- Closes one end of a raised robot track and holds the last frame of its pleated cover.
- Positions: x across from the carriage's middle line, z up from the floor.
- Two open tube ends, 100 wide and 80 high, centred at x −200 and 320, from z 630 to 710. They should be shut against dust.
- On them lie two solid bars, centred at x −200 and 295. Each has two M8 threads in its end, 13 mm to either side of its centre, at z 727.5.
- Cover: 740 wide, centred on x 0, from z 710 to 850. Its 2 mm flap lies on top at z 850 and takes four M5 screws at x ±100 and ±300.
- Separate buffers stop the carriage, so only the cover pushes and pulls here.
- Hosed floor, corrosive dust. 400 a year.

One flat plate can shut both tubes, close the cover's end and carry its flap. I cut it by laser from 304, which needs no paint on a hosed floor.

The thickness comes from the flap's screws, not from load. They go into the plate's top edge, and an M5 thread in a 10 mm edge leaves 2.5 mm of steel on each side. The threads are 11 mm deep and drilled in a jig.

The outline is 740 mm wide at the top, as the cover is, and reaches down to z 630 over both tubes. Left of the left-hand tube there is only cover to close, so the plate stops at z 710 there. Between the tubes the lower edge is 20 mm higher.

Four 9 mm holes match the M8 threads in the bars. They give 0.5 mm of play all round, enough to set the top edge level before tightening.

All four screws pull on the bars, and sawn tube ends are never quite flush with those. Bare steel would let dust and hose water into the tubes, so each tube end gets a 5 mm bead of neutral-cure silicone all round before the plate goes on. On the tube's 6 mm wall that fills a gap of up to 3 mm. Whoever takes the plate off later has to lay a new bead.

CAD program (FreeCAD, mm):

```python
"""Track end, drawn flat: x runs across the track, y is the height above the floor (the brief's z), and z runs through the plate's thickness."""

import FreeCAD as App
import Part
from FreeCAD import Vector

DECK = 850  # top of the carriage
PITCH = {3: 0.5, 4: 0.7, 5: 0.8, 6: 1, 8: 1.25, 10: 1.5, 12: 1.75, 16: 2, 20: 2.5}
TAP_DRILL = {3: 2.5, 4: 3.3, 5: 4.2, 6: 5, 8: 6.8, 10: 8.5, 12: 10.2, 16: 14, 20: 17.5}
CLEAR = {3: 3.4, 4: 4.5, 5: 5.5, 6: 6.6, 8: 9, 10: 11, 12: 13.5, 16: 17.5, 20: 22}
BEAM_X, BEAM_TOP = (320, -200), 710
FRAME_X = sum(BEAM_X) / 2
BEAM_W, BEAM_H = 100, 80
TIE_H = 60  # crossbar between the tubes; the plate's raised lower edge is level with its underside
SPAN = BEAM_X[0] - BEAM_X[1] - BEAM_W  # between the tubes
SEAT_H, SEAT_X = 35, (295, -200)  # bar under each rail, tapped after welding
CARRIAGE_HALF = 370
BELLOWS_SCREWS = (-300, -100, 100, 300)
END_PLATE = 10
CORNER_R = 5


def tapping(size, depth, at):
    """The solids that a tapped hole down from the top edge takes away; size: a metric coarse diameter."""
    down = Vector(0, -1, 0)
    drill = TAP_DRILL[size]
    drilled = depth + 3 * PITCH[size]
    return [
        Part.makeCylinder(size / 2, depth + 1, at - down, down),
        Part.makeCylinder(drill / 2, drilled + 1, at - down, down),
        Part.makeCone(drill / 2, 0, 0.3 * drill, at + down * drilled, down),
    ]


SEAT_END_SCREWS = [(-13, 0), (13, 0)]
SEAT_Z = BEAM_TOP + SEAT_H / 2
END_SCREWS = [(x + dx, SEAT_Z) for x in SEAT_X for dx, _ in SEAT_END_SCREWS]


def track_end():
    """It goes on over a bead of sealant round each tube's end."""
    c, low = CARRIAGE_HALF, BEAM_TOP - BEAM_H
    notch = [(FRAME_X + side * SPAN / 2, y) for side, y in ((-1, low), (-1, BEAM_TOP - TIE_H), (1, BEAM_TOP - TIE_H), (1, low))]  # the raised lower edge between the tubes
    left = BEAM_X[1] - BEAM_W / 2
    rim = [(left, low), *notch, (c, low), (c, DECK), (-c, DECK), (-c, BEAM_TOP), (left, BEAM_TOP)]
    wire = Part.makePolygon([Vector(x, y, 0) for x, y in rim + rim[:1]])
    plate = Part.Face(wire).extrude(Vector(0, 0, END_PLATE))

    # every corner below the deck is rounded
    corners = [e for e in plate.Edges
               if abs(e.CenterOfMass.z - END_PLATE / 2) < 0.01 and e.CenterOfMass.y < DECK - 1]
    plate = plate.makeFillet(CORNER_R, corners)

    for x, y in END_SCREWS:
        plate = plate.cut(Part.makeCylinder(CLEAR[8] / 2, END_PLATE + 2, Vector(x, y, -1)))
    for x in BELLOWS_SCREWS:
        for tool in tapping(5, 11, Vector(x, DECK, END_PLATE / 2)):
            plate = plate.cut(tool)
    return plate


result = track_end()
Part.show(result)
```
